Under the coil of a 13.56 MHz matching unit goes a support that keeps its turns evenly spaced and off the earthed case floor. The coil lies horizontally, wound from 5 mm tube at 32 mm mean radius and 8.5 mm pitch, so that eleven passes of tube cross the support with their undersides 13.9 mm above the floor; a flat keeper 24 mm wide lies inside the coil, and its lower edges meet the tubes 21.5 mm above the floor. Two M4 floor studs stand on the coil's centre line, 54 mm to the front and rear of its middle, the tube reaches 2 kV peak against them and warms in use, and 300 supports are needed a year.

The support sits in the coil's field and touches every turn, so the material must lose little power at 13.56 MHz and tolerate warm copper. PTFE does both. The comb is sawn from bar and milled, which needs no mould at 300 a year.

**Slots.** Eleven open slots at 8.5 mm pitch let the coil drop in from above. The tube runs at a slant and moves 0.51 mm sideways across the comb's 12 mm width, so a 5 mm tube needs 5.51 mm. The slots are 5.556 mm wide and hold it with almost no play.

**Heights.** The slot floors are 13.9 mm up, level with the tube's underside. The top is at 21.5 mm, where the keeper's edges touch the rising sides of the turns, so tightening the keeper holds the tubes down.

**Ends.** The 118 mm length takes in both studs through 4.5 mm holes. About 6.5 mm of PTFE remains between each hole and the nearest slot, and the end tubes lie 7 mm from the studs, enough for 2 kV peak.

The model, in FreeCAD:

```python
"""Coil comb."""

from math import sqrt
import FreeCAD as App
import Part
from FreeCAD import Vector

SHEET = 1.52
CLEAR_M4 = 4.5
COIL_R = 32
COIL_TURNS = 10
COIL_PITCH = 8.5
TUBE_D = 5
TUBE_WALL = 0.8
COMB_W = 12
COMB_L = 118
COMB_SLOT = 5.556
COMB_STUD = 54
KEEPER_W = 24
POST_H = 15
STRAP_T = 0.61
STRAP_TOP = SHEET + POST_H + STRAP_T
COIL_Z, COIL_INSIDE, COIL_OUTSIDE = STRAP_TOP + TUBE_WALL + COIL_R, COIL_R - TUBE_D / 2, COIL_R + TUBE_D / 2
COMB_FLOOR, COMB_H = COIL_Z - COIL_OUTSIDE - SHEET, COIL_Z - sqrt(COIL_INSIDE ** 2 - (KEEPER_W / 2) ** 2) - SHEET
COMB_HOLES = [(-COMB_STUD, 0), (COMB_STUD, 0)]
COMB_SLOTS = [((i - COIL_TURNS / 2) * COIL_PITCH, 0) for i in range(COIL_TURNS + 1)]

comb = Part.makeBox(COMB_L, COMB_W, COMB_H, Vector(-COMB_L / 2, -COMB_W / 2, 0))
slots = [Part.makeBox(COMB_SLOT, COMB_W, COMB_H, Vector(x - COMB_SLOT / 2, y - COMB_W / 2, COMB_FLOOR))
         for x, y in COMB_SLOTS]
holes = [Part.makeCylinder(CLEAR_M4 / 2, COMB_H, Vector(x, y, 0)) for x, y in COMB_HOLES]
comb = comb.cut(slots + holes)

result = comb
Part.show(result)
```
